Where the saw's spindle passes through the rear wall of the wet chamber, a plastic shield closes the slot. It rides up and down with the spindle, 30 mm, and has to be held against the wall's dry side by its two upright edges. Design the guide for one edge so that it also fits the other; we need 240 a year.

Datum: the wall's dry face and the shield's edge in its middle position. The shield is 3 mm thick and 214 mm high. The spindle stands on a sprung bed that floats 1.5 mm each way, and the shield must follow it sideways without jamming or coming out.

Water that gets past runs down into a gutter on the wall. The gutter is 12.5 mm deep from the wall and ends 20.5 mm outside the shield's edge; the guide's foot may stand in it. A machine slide comes within 15 mm of the wall. At the front end of its travel the spindle's square block comes within 8 mm of the wall, with its side 6 mm inside one edge of the shield. Both float with the bed. The wall is 1.5 mm stainless sheet, reachable from the chamber.

The shield rubs here on every stroke, wet and without grease, so the guide is acetal, milled from sawn bar.

It is an L in section, 19.5 mm wide and 10 thick, which fits in the gutter and stays 5 mm clear of the slide, or 3.5 mm when the bed floats toward the wall. The wall itself forms the back of the groove. The groove is 3.3 mm deep for the 3 mm shield.

Sideways the groove's bottom lies 2.5 mm beyond the shield's edge, 1 mm more than the bed can float. The lip overlaps the shield by 3.5 mm, so 2 mm still hold when the shield has moved 1.5 mm away.

The lip can't be longer because of the spindle's block. The guide stands 10 mm off the wall and the block comes to 8 mm, 6 - 3.5 = 2.5 mm beside the lip, so 1 mm is left when the bed floats 1.5 mm that way. With a lip of 5 mm the block would pass only 1 mm beside it, and strike it by 0.5 mm when the bed floats.

The length is 214 + 30 = 244 mm, and the edge stays guided over the whole stroke. Three M4 threads, 100 mm apart, take screws from the chamber side. They are symmetrical about the middle, so the guide turned end for end fits the other edge.

CAD program (CadQuery, mm):

```python
"""Shield guide, drawn lying down: x runs outward from the shield's edge, y along the edge from the guide's middle, z away from the wall's dry face."""

import cadquery as cq

Z_TRAVEL = 30
SHIELD_ZS, SHIELD_T, SHIELD_PLAY, GUIDE_T = (931, 1145), 3, 2.5, 10  # the shield floats sideways with the sprung bed

length = SHIELD_ZS[1] - SHIELD_ZS[0] + Z_TRAVEL
guide = (
    cq.Workplane("XZ")
    .moveTo(SHIELD_PLAY, 0)
    .lineTo(16, 0)
    .lineTo(16, GUIDE_T)
    .lineTo(-3.5, GUIDE_T)  # the lip stays clear of the spindle's block
    .lineTo(-3.5, SHIELD_T + 0.3)
    .lineTo(SHIELD_PLAY, SHIELD_T + 0.3)
    .close()
    .extrude(length / 2, both=True)
    .faces(">Z")
    .workplane(origin=(0, 0, GUIDE_T))
    .pushPoints([(8, v) for v in (-100, 0, 100)])
    .hole(4)
)

result = guide
```
